A toy fish of up to 170 g, its centre of gravity 1 mm below the paddle axle, needs a floating body that stays upright and keeps out 5 mm ripples; 100,000 a year. From the axle's middle (x port, y aft, z up) it carries a gearbox on arms 8.2 mm wide at y 0, undersides at z −3, with sprung barbs 4.4 wide that reach in to x ±40.65 from flanges at x ±41.3, tops at z −11.1; a motor foot 6.9 across, 7.4 over its crush ribs, at y −14.25, down to z −29.6; a battery module standing at z −4.5, 43 wide from y 24.5 and 64 wide from y 48 to 62, with 7.9 mm spigots 7 long, 8.4 over their crush ribs, at x ±12.5, y 55; and a tail pin 4.4 across, 5.5 long, down from z 12 at y 90. A face at y −47.5 hooks under a round flat 16.2 across centred at z 6.5, its legs inside the bow on a 39.7 radius about y −6, and the wheels turn beyond x ±49.7.

Floating upright sets the plan: a tub 134 × 82 mm with round ends. At 170 g its 93 cm² waterplane sinks about 19 mm, so the notches for the gearbox's arms, 28 mm above the keel, stay 9 mm clear. The metacentre is then about 36 mm above the keel, over a centre of gravity at 30.

It is moulded in PP, which is light and springs without cracking. The bow yields to the face's legs, and the tail's 4.2 mm socket has a 1 mm slit so that it grips the 4.4 mm pin. Walls are 1.4 mm, thinning to 1.15 mm where the bilge begins, with 1.2° of draft.

Everything inside draws upward with the core. Low ribs carry the battery module, higher ones locate it, and two 8 mm tubes take its spigots. A ledge under each notch, outside the wall, gives the gearbox's barb its hold. The ribs are about 1.5 mm thick at the floor, more than the floor's own 1.4 mm, so sink marks will show underneath.

The model, in FreeCAD:

```python
"""Hull."""

import FreeCAD as App
import Part
from FreeCAD import Vector
from math import radians, tan

WALL = 1.2
DRAFT, ROUND_DRAFT = 0.6, 1
GRIP = 0.2  # the tail pin's push fit, on the diameter: taken up by its socket, which springs
LEAD_IN = 0.3
SIDES = (1, -1)  # port, starboard
MODULE = 0.5
PINION_TEETH = 9
GEAR_TEETH = 48
MOTOR_Y = -MODULE * (PINION_TEETH + GEAR_TEETH) / 2
FOOT_D = 7
BOX_SILL = -3
BEAM_W = 8.2
FLANGE_X = 41.4
LATCH_Z = -11.1
HULL_R, HULL_WALL, HULL_DRAFT, BILGE_R, BILGE_STEP = 41, 1.4, 1.2, 9, 0.25
BOW_Y, STERN_Y, RIM_Z, KEEL_Z = -47, 87, 12, -31
FLOOR_Z = KEEL_Z + HULL_WALL
NOTCH_TOP_W, LEDGE_W = 11.6, 6
RIB_T, RIB_X, RIB_FRONT, RIB_TOP, RIB_CORNER, RIB_PLAY = 0.8, 12.5, 13, 5, 2, 0.15
SOCKET_H, SOCKET_SUNK = 2.2, 0.3
SPIGOT_D = 8
SPIGOT_L = 7
SPIGOT_Y = 7
BOW_PAD_W, BOW_PAD_T = 16.2, 0.5
TAIL_Y, TAIL_SOCKET_D, TAIL_SOCKET_H = 90, 7, 6
TAIL_SLIT_W = 1  # lets the socket spring and grip the tail's pin
MOUTH_Z = -5.5
TAIL_PIN_D = 4.4
MODULE_Y, MODULE_Z = 48, -4.5
BAY_X = 32
BAY_W = 14
TERMINAL_X = 21.5
TERMINAL_H = 15


def pad(x, y, z, draft=DRAFT):
    """A drafted block between two x and two y: full size at z[0], narrower at z[1]."""
    inset = abs(z[1] - z[0]) * tan(radians(draft))
    low, high = (0, inset) if z[1] > z[0] else (inset, 0)
    (x0, x1), (y0, y1), (z0, z1) = sorted(x), sorted(y), sorted(z)
    # A wedge narrows along its y, which is then turned up
    block = Part.makeWedge(x0 + low, z0, -y1 + low, -y1 + high, x0 + high,
                           x1 - low, z1, -y0 - low, -y0 - high, x1 - high)
    return block.rotated(Vector(0, 0, 0), Vector(1, 0, 0), 90)


def boss(at, d, z, draft=ROUND_DRAFT):
    """A drafted round: diameter d at z[0], narrower at z[1]."""
    height = abs(z[1] - z[0])
    base, way = Vector(at[0], at[1], z[0]), Vector(0, 0, 1 if z[1] > z[0] else -1)
    if draft:
        return Part.makeCone(d / 2, d / 2 - height * tan(radians(draft)), height, base, way)
    return Part.makeCylinder(d / 2, height, base, way)


def mouth(at, d, z, way):
    """The lead-in of a hole of diameter d that runs from height z along way."""
    return boss(at, d + 2 * LEAD_IN, (z, z + way * (LEAD_IN + 0.1)), draft=45)


def about(middle, size):
    return middle - size / 2, middle + size / 2


def sided(side, *xs):
    return tuple(side * x for x in xs)


def hull_block(inset, bottom):
    """The rim's outline, so far inside, drafted down to that height."""
    height = RIM_Z - bottom
    top = HULL_R - inset
    low = top - height * tan(radians(HULL_DRAFT))
    bow, stern = BOW_Y + HULL_R, STERN_Y - HULL_R
    section = Part.makePolygon([
        Vector(-top, bow, RIM_Z), Vector(top, bow, RIM_Z),
        Vector(low, bow, bottom), Vector(-low, bow, bottom), Vector(-top, bow, RIM_Z)])
    middle = Part.Face(section).extrude(Vector(0, stern - bow, 0))
    up = Vector(0, 0, 1)
    stern_end = Part.makeCone(low, top, height, Vector(0, stern, bottom), up, 180)
    bow_end = Part.makeCone(low, top, height, Vector(0, bow, bottom), up, 180)
    bow_end = bow_end.rotated(Vector(0, bow, 0), up, 180)
    return middle.multiFuse([stern_end, bow_end]).removeSplitter()


def tub(inset, bottom):
    """The hull's body, or the room in it: so far inside the rim's outline, and down to that height."""
    body = hull_block(inset, bottom)
    return body.makeFillet(BILGE_R - inset, [e for e in body.Edges if e.CenterOfMass.z < bottom + 0.01])


def notch():
    """The notches in which the gearbox's arms lie."""
    half = [(BEAM_W / 2, BOX_SILL), (NOTCH_TOP_W / 2, RIM_Z), (NOTCH_TOP_W, RIM_Z), (NOTCH_TOP_W, RIM_Z + 1)]
    outline = half + [(-y, z) for y, z in reversed(half)]
    points = [Vector(-HULL_R - 1, y, z) for y, z in outline + outline[:1]]
    body = Part.Face(Part.makePolygon(points)).extrude(Vector(2 * (HULL_R + 1), 0, 0))
    return body.makeFillet(1.5, [e for e in body.Edges if abs(abs(e.CenterOfMass.y) - NOTCH_TOP_W / 2) < 0.01])


def hull_ribs():
    """The battery module stands on their low parts, between the high ones, and its spigots push into the two tubes."""
    root = RIB_T + 2 * (RIB_TOP - KEEL_Z) * tan(radians(DRAFT))
    lean = (TERMINAL_H + MODULE_Z - KEEL_Z) * tan(radians(DRAFT)) - RIB_PLAY  # ribs and module lean alike
    cross_y = (MODULE_Y + lean - root, MODULE_Y + lean)
    ribs = pad(about(0, 2 * HULL_R), cross_y, (KEEL_Z, MODULE_Z))
    for side in SIDES:
        ribs = ribs.fuse(pad(sided(side, TERMINAL_X - lean, HULL_R + 1), cross_y, (KEEL_Z, RIB_TOP)))
        ribs = ribs.fuse(pad(about(side * RIB_X, root), (RIB_FRONT, STERN_Y), (KEEL_Z, MODULE_Z)))
        ribs = ribs.fuse(pad(about(side * RIB_X, root), (MODULE_Y + BAY_W - lean, STERN_Y), (KEEL_Z, RIB_TOP)))
    ribs = ribs.removeSplitter()
    corners = [e for e in ribs.Edges
               if e.CenterOfMass.z > RIB_TOP - 0.01 and e.Length < root
               and abs(e.CenterOfMass.x) < BAY_X and e.CenterOfMass.y < STERN_Y - 1]
    ribs = ribs.makeFillet(RIB_CORNER, corners)
    for at in ((side * RIB_X, MODULE_Y + SPIGOT_Y) for side in SIDES):
        ribs = ribs.fuse(boss(at, SPIGOT_D + 2 * RIB_T + 0.8, (KEEL_Z, MODULE_Z), draft=DRAFT)).removeSplitter()
        ribs = ribs.cut(boss(at, SPIGOT_D, (MODULE_Z, MODULE_Z - SPIGOT_L), draft=0))
        ribs = ribs.cut(boss(at, SPIGOT_D, (MODULE_Z - SPIGOT_L, KEEL_Z), draft=DRAFT))
        ribs = ribs.cut(mouth(at, SPIGOT_D, MODULE_Z, -1))
    return ribs


room = tub(HULL_WALL, FLOOR_Z).cut(hull_ribs())

# The sides end in a small step where the bilge begins
hull = tub(BILGE_STEP, KEEL_Z).fuse(hull_block(0, KEEL_Z + BILGE_R)).removeSplitter()

# Ledges under the notches, on which the gearbox latches
for side in SIDES:
    hull = hull.fuse(pad(sided(side, HULL_R - HULL_WALL, FLANGE_X - 0.1), about(0, LEDGE_W), (BOX_SILL, LATCH_Z + 0.1)))

# Flat for the mouth, and the tail's socket
pad_y, pad_r, pad_z = BOW_Y - BOW_PAD_T, BOW_PAD_W / 2, RIM_Z + MOUTH_Z
arc = Part.Arc(Vector(-pad_r, pad_y, pad_z), Vector(0, pad_y, pad_z - pad_r), Vector(pad_r, pad_y, pad_z))
lines = Part.makePolygon([
    Vector(pad_r, pad_y, pad_z), Vector(pad_r, pad_y, RIM_Z),
    Vector(-pad_r, pad_y, RIM_Z), Vector(-pad_r, pad_y, pad_z)])
bow_pad = Part.Face(Part.Wire([arc.toShape()] + lines.Edges)).extrude(Vector(0, 2, 0))
hull = hull.fuse(bow_pad).removeSplitter()
bow_cut = Part.makePolygon([
    Vector(-BOW_PAD_W, pad_y, RIM_Z),
    Vector(-BOW_PAD_W, BOW_Y - 2, RIM_Z),
    Vector(-BOW_PAD_W, BOW_Y - 2, RIM_Z - 15),
    Vector(-BOW_PAD_W, pad_y + 15 * tan(radians(DRAFT)), RIM_Z - 15),
    Vector(-BOW_PAD_W, pad_y, RIM_Z)])
hull = hull.cut(Part.Face(bow_cut).extrude(Vector(2 * BOW_PAD_W, 0, 0)))
hull = hull.fuse(boss((0, TAIL_Y), TAIL_SOCKET_D, (RIM_Z, RIM_Z - TAIL_SOCKET_H)))
hull = hull.fuse(pad(about(0, TAIL_PIN_D + 1), (STERN_Y - 1, TAIL_Y), (RIM_Z, RIM_Z - TAIL_SOCKET_H))).removeSplitter()
hull = hull.cut(boss((0, TAIL_Y), TAIL_PIN_D - GRIP, (RIM_Z, RIM_Z - TAIL_SOCKET_H), draft=0))
hull = hull.cut(mouth((0, TAIL_Y), TAIL_PIN_D - GRIP, RIM_Z, -1))
hull = hull.cut(pad(about(0, TAIL_SLIT_W), (TAIL_Y, TAIL_Y + TAIL_SOCKET_D), (RIM_Z - TAIL_SOCKET_H, RIM_Z)))
hull = hull.cut(room)
hull = hull.cut(notch())

# Socket for the motor cover's foot, with four gussets
hull = hull.fuse(boss((0, MOTOR_Y), FOOT_D + 2 * WALL, (FLOOR_Z, FLOOR_Z + SOCKET_H)))
for angle in (45, -45):
    gusset = Part.makeBox(2 * FOOT_D, 1, SOCKET_H - 0.6, Vector(-FOOT_D, MOTOR_Y - 0.5, FLOOR_Z))
    hull = hull.fuse(gusset.rotated(Vector(0, MOTOR_Y, 0), Vector(0, 0, 1), angle))
hull = hull.removeSplitter()
hull = hull.cut(boss((0, MOTOR_Y), FOOT_D, (FLOOR_Z - SOCKET_SUNK, FLOOR_Z + SOCKET_H), draft=0))
hull = hull.cut(mouth((0, MOTOR_Y), FOOT_D, FLOOR_Z + SOCKET_H, -1))

result = hull.removeSplitter()
Part.show(result)
```
